The pump of a flying washer sits in a sheet-metal box, and service staff must get at it without taking off the spray lance that runs across above. This part covers the front of the box's top.

- Datum: the middle of the top's front edge. The box is 390 mm wide. A fixed strip of the top begins 82 mm back.
- The box has a flat lip at each end, with M4 threads 182 mm to either side of the middle, 20 and 68 mm back.
- The lance's underside is 36 mm above the lips. Supports stand just in front of the box and behind it, so the way out is sideways.
- No hose or lead passes through here.
- It carries no load. Spray, detergent and sun; hands touch its edges.
- 150 a year.

With 36 mm above and a way out only to the side, a flat plate is the easiest thing to remove: four screws out, lift it slightly and slide. A flange turned down into the box would first have to be lifted clear of the lips.

It is laser-cut from 1.52 mm 5052-H32, 390 x 81.5 mm, which leaves a 0.5 mm gap to the fixed strip. There are no bends. The four holes are 5 mm for M4 screws, 1 mm of play to take up the tolerance of the folded lips.

Corners have a 2 mm radius and the edges of the outline are broken by 0.25 mm on both faces, because people handle it and because powder coat is thin on a sharp edge. The rims of the four holes stay square: they lie under the screw heads and on the lips. The coating stands up to detergent and sun.

The part in CadQuery (millimetres):

```python
"""Box lid."""

import cadquery as cq

BOX_Y = -286
BOX_WIDE = 390
BOX_SHEET = 1.52
BOX_LIP = 22
LID_Y = (-266, -218)
LID_SEAM = -204

EDGE_BREAK = 0.25

LID_SCREW_X = BOX_WIDE / 2 - BOX_LIP + 9


def make_box_lid():
    """Nothing passes through it: with the lance on, it slides off sideways and lays the pump and its hoses open."""
    depth = LID_SEAM - BOX_Y - 0.5
    return (
        cq.Workplane("XY")
        .box(BOX_WIDE, depth, BOX_SHEET, centered=(True, False, False))
        .edges("|Z")
        .fillet(2)
        .faces("|Z")
        .edges()
        .chamfer(EDGE_BREAK)
        .faces(">Z")
        .workplane(origin=(0, 0, 0))
        .pushPoints([(side * LID_SCREW_X, y - BOX_Y) for side in (1, -1) for y in LID_Y])
        .hole(5)
    )


result = make_box_lid()
```
